- Job: hold the fixed ring of a strain wave gear on the front of a joint's motor housing, and clamp the main bearings' inner rings.
- Datum: the housing's front face, z = 0, forward positive.
- Housing: 80 mm outside diameter; eight M4 threads on a 56 mm circle from 0°, and four 5 mm dowels on the same circle from 22.5°.
- Bearing: inner ring on that 80 mm diameter, front face at z = −2.
- Gear ring: 85 mm outside, rear face at z = 11, twelve M4 screws on a 75 mm circle.
- Inside, the gear's flexible cup is 63.1 mm across and opens at z = 11. A 34 mm hub turns fast and reaches back to z = 5.8, on a 25 mm shaft.
- Outside, a 95 mm bore turns round the part.
- Peak torque 229 N m.
- 24 a year.

Everything here is concentric, so the part is turned, in two chuckings, from 7075-T6. A 4 mm web lies on the housing's face and stays 1.8 mm behind the fast hub.

A rear lip, bored 80.04 mm, centres the carrier on the housing. It is 2.03 mm long where the bearing lies 2 mm back, so tightening the eight screws nips the inner rings by 0.03 mm.

If the four dowels took the peak torque alone, each would carry 229 / (4 × 0.028) = 2.0 kN, or 102 MPa on the web's holes. They are reamed together with the housing so that all four share.

In front, a recess 85.02 mm wide and 3 mm deep centres the gear ring. The M4 threads behind it are 11 mm deep. The 65 mm bore clears the cup, and the 91 mm outside leaves 2 mm to the turning bore.

CAD program (build123d, mm):

```python
"""Gear carrier. The housing's front face, z = 0 in the brief, lies at z = 42 here; forward is positive in both."""

import functools
import math
from collections import namedtuple
from build123d import *

CLEARANCE = {2: 2.4, 3: 3.4, 4: 4.5, 5: 5.5, 6: 6.6, 8: 9}
EDGE = 0.5  # lead-in chamfers
SLIP = 0.02
MAIN_BORE = 80
MAIN_W = 10
MAIN_AT = (12, 30)  # back-to-back pair; at a contact angle of 25 degrees its pressure centres lie 60 apart
MAIN_FRONT = MAIN_AT[1] + MAIN_W
INNER_SHOULDER = 85
NOSE = 42  # front of the motor housing
CARRIER_OD, CARRIER_WEB, CARRIER_PCD, CARRIER_SCREWS, NIP = 91, 4, 56, 8, 0.03  # the carrier's lip nips the main bearings' inner rings
DOWEL = 5
Gear = namedtuple("Gear", "od width pcd pitch screw cup boss boss_t bore cup_pcd cup_screw clamp_t stand_off hub_l")  # a strain wave cup set; the one here is size 25
GEAR = Gear(od=85, width=10, pcd=75, pitch=63.5, screw=4, cup=31.8, boss=40, boss_t=5.3, bore=20, cup_pcd=30, cup_screw=6, clamp_t=6, stand_off=0.4, hub_l=5.2)
GEAR_SCREWS = 12
WAVE_HUB = 34
GEAR_AT = 53  # the cup's open end, toward the motor
DOWN = (Align.CENTER, Align.CENTER, Align.MAX)
FLIP = Rot(180, 0, 0)


def polar(radius, angle):
    return radius * math.cos(math.radians(angle)), radius * math.sin(math.radians(angle))


def turns(count, first=0):
    return [first + 360 * k / count for k in range(count)]


def bolt_circle(diameter, count, z, first=0, facing=1):
    """Places on the face at z, looking out of it."""
    return [Pos(*polar(diameter / 2, a), z) * (Location() if facing > 0 else FLIP) for a in turns(count, first)]


def drill(places, d, depth):
    with Locations(*places):
        Cylinder(d / 2, depth, align=DOWN, mode=Mode.SUBTRACT)


tap = ream = drill  # threads are drawn plain; the name says how a hole is finished


def section(outline):
    """Half section of a turned piece from corners (diameter, z), or (diameter, z, edge): a chamfer, or a radius if negative."""
    with BuildSketch(Plane.XZ) as sketch:
        with BuildLine():
            Polyline(*[(c[0] / 2, c[1]) for c in outline], close=True)
        make_face()
        for d, z, edge in (c for c in outline if len(c) > 2):
            corner = sketch.vertices().sort_by_distance((d / 2, z, 0))[0]
            chamfer(corner, edge) if edge > 0 else fillet(corner, -edge)
    return sketch.sketch


CARRIER_HOLES = functools.partial(bolt_circle, CARRIER_PCD, CARRIER_SCREWS)
DOWEL_HOLES = functools.partial(bolt_circle, CARRIER_PCD, 4, first=22.5)
GEAR_HOLES = functools.partial(bolt_circle, GEAR.pcd, GEAR_SCREWS)
NOSE_LIP = [(MAIN_BORE + 0.04, NOSE), (MAIN_BORE + 0.04, MAIN_FRONT - NIP, 0.3), (INNER_SHOULDER, MAIN_FRONT - NIP), (INNER_SHOULDER, MAIN_FRONT + 1)]
GEAR_CARRIER = [(WAVE_HUB + 4, NOSE, 0.3), *NOSE_LIP, (CARRIER_OD, MAIN_FRONT + 1, EDGE), (CARRIER_OD, GEAR_AT + 3, EDGE), (GEAR.od + 0.02, GEAR_AT + 3, EDGE),
                (GEAR.od + 0.02, GEAR_AT), (GEAR.pitch + 1.5, GEAR_AT, 0.3), (GEAR.pitch + 1.5, NOSE + CARRIER_WEB), (WAVE_HUB + 4, NOSE + CARRIER_WEB, 0.3)]

with BuildPart() as carrier:
    revolve(section(GEAR_CARRIER), Axis.Z)
    drill(CARRIER_HOLES(NOSE + CARRIER_WEB), CLEARANCE[4], CARRIER_WEB)
    ream(DOWEL_HOLES(NOSE + CARRIER_WEB), DOWEL + SLIP, CARRIER_WEB)
    tap(GEAR_HOLES(GEAR_AT), 4, GEAR_AT - NOSE)

result = carrier.part
```
